In the belly of a foam drone, straps must hold a battery and a payload without cutting into the foam. This tray spreads their load. In mm: x from the centre line, y aft from the nose.

- It is glued to a flat foam floor. The room is 82 wide in front and starts at y = 52; another tray starts at y = 408.
- Pack: 65 wide, 170 long, 800 g, with its front between y = 56 and 124. It lies on two tapes 16 wide at x = ±22.5. A shorter pack must also be held at the front.
- Payload: up to 1 kg and 65 wide, between y = 297 and 396.
- Straps are 20 wide and 1 thick and pass under the tray, where the floor has reliefs.
- Two bulkheads, 3 thick, start at y = 294 and 396; each has tabs 14 wide at x = ±22.
- 53 N in all at 3 g. Keep it light.
- 3,000 a year.

Flat, slotted and glued to foam: 3 mm birch plywood, laser-cut. The tray is 80 mm wide and runs from y = 55 to 404, so one piece carries pack and payload and keeps them in line.

Strap slots of 3.4 x 22 mm lie at x = ±34, just outside a 65 mm load, so the straps pull nearly straight down. Outside them 4.3 mm of wood remains. The pack has pairs at y = 165 and 255, with a spare pair at 194 for a short pack in front, and for the full pack when its front is ahead of y = 95, where the strap at 255 begins to run off its end; the payload has two pairs, 24 mm either side of its middle.

The bulkheads' tabs stand in slots with 0.4 mm of play. Three slots of 69 x 26 mm under the pack and two of 50 x 22 mm under the payload save mass. Those under the pack end at x = ±13, so they leave the tapes, which begin at 14.5, their full width.

The part in build123d (millimetres):

```python
"""Battery tray. It carries the pack and, between the two bulkheads, the payload.

The neutral point is at y = 413, and the centre of gravity belongs at 372 to 392. With the pack against its stop, the front bulkhead, it is at 392;
the pack's 68 mm of travel only bring it forward, with 2.1 kg in all to 366, which is too far: without payload the pack's front stays at y = 72 or behind.
A payload of 1 kg brings it from 392 to 377, which asks for more up elevon; the pack's front then stays at y = 104 or behind.
A pack of 400 g goes right forward, with 130 g of stick-on weights ahead of it in the nose room."""

import math
from build123d import *

PLY = 3
TAB_PLAY = 0.4
PACK = (65, 170, 35)
PACK_Y = 124
BULKHEAD_Y = (PACK_Y + PACK[1], 396)
BULKHEAD_TAB = (22, 14)
PAYLOAD_Y = (sum(BULKHEAD_Y) + PLY) / 2
STRAP_Y = (165, 255)
SPARE_STRAP_Y = 194
PAYLOAD_STRAP_Y = (PAYLOAD_Y - 24, PAYLOAD_Y + 24)
STRAP_W = 20
BATTERY_TRAY = [(40, 55, 9), (40, 404, 4)]


def whole(half):
    """A symmetric outline from its port half."""
    return half + [(-x, y, r) for x, y, r in half[::-1]]


def outline(corners, grow=0, z=0):
    """A closed wire of lines and arcs through corners (x, y, radius), moved outward by grow."""
    points = [Vector(x, y, z) for x, y, _ in corners]
    way = math.copysign(1, sum(a.cross(b).Z for a, b in zip(points, points[1:] + points[:1])))
    bends = []
    for k, (here, (_, _, radius)) in enumerate(zip(points, corners)):
        a, b = (here - points[k - 1]).normalized(), (points[(k + 1) % len(points)] - here).normalized()
        here += Vector(a.Y + b.Y, -a.X - b.X) * (way * grow / (1 + a.dot(b)))
        if radius:
            radius += grow * way * math.copysign(1, a.cross(b).Z)
            half = math.acos(a.dot(b)) / 2
            bends.append((here - a * radius * math.tan(half), here + (b - a).normalized() * radius * (1 / math.cos(half) - 1), here + b * radius * math.tan(half)))
        else:
            bends.append((here,))
    edges = []
    for bend, after in zip(bends, bends[1:] + bends[:1]):
        edges += [Edge.make_three_point_arc(*bend)] if len(bend) > 1 else []
        edges.append(Edge.make_line(bend[-1], after[0]))
    return Wire(edges)


def pair(spots):
    return [(side * x, y) for side in (1, -1) for x, y in spots]


place, width = BULKHEAD_TAB
with BuildPart() as tray:
    with BuildSketch():
        add(Face(outline(whole(BATTERY_TRAY))))
        with Locations(*pair([(PACK[0] / 2 + 1.5, y) for y in (*STRAP_Y, SPARE_STRAP_Y, *PAYLOAD_STRAP_Y)])):
            RectangleRounded(3.4, STRAP_W + 2, 1, mode=Mode.SUBTRACT)
        with Locations(*pair([(place, y + PLY / 2) for y in BULKHEAD_Y])):
            Rectangle(width + TAB_PLAY, PLY + TAB_PLAY, mode=Mode.SUBTRACT)
        with Locations((0, 174)), GridLocations(1, 77, 1, 3):
            SlotOverall(69, 26, rotation=90, mode=Mode.SUBTRACT)
        with Locations(*[(0, y) for y in PAYLOAD_STRAP_Y]):
            SlotOverall(50, 22, mode=Mode.SUBTRACT)
    extrude(amount=PLY)

result = tray.part
```
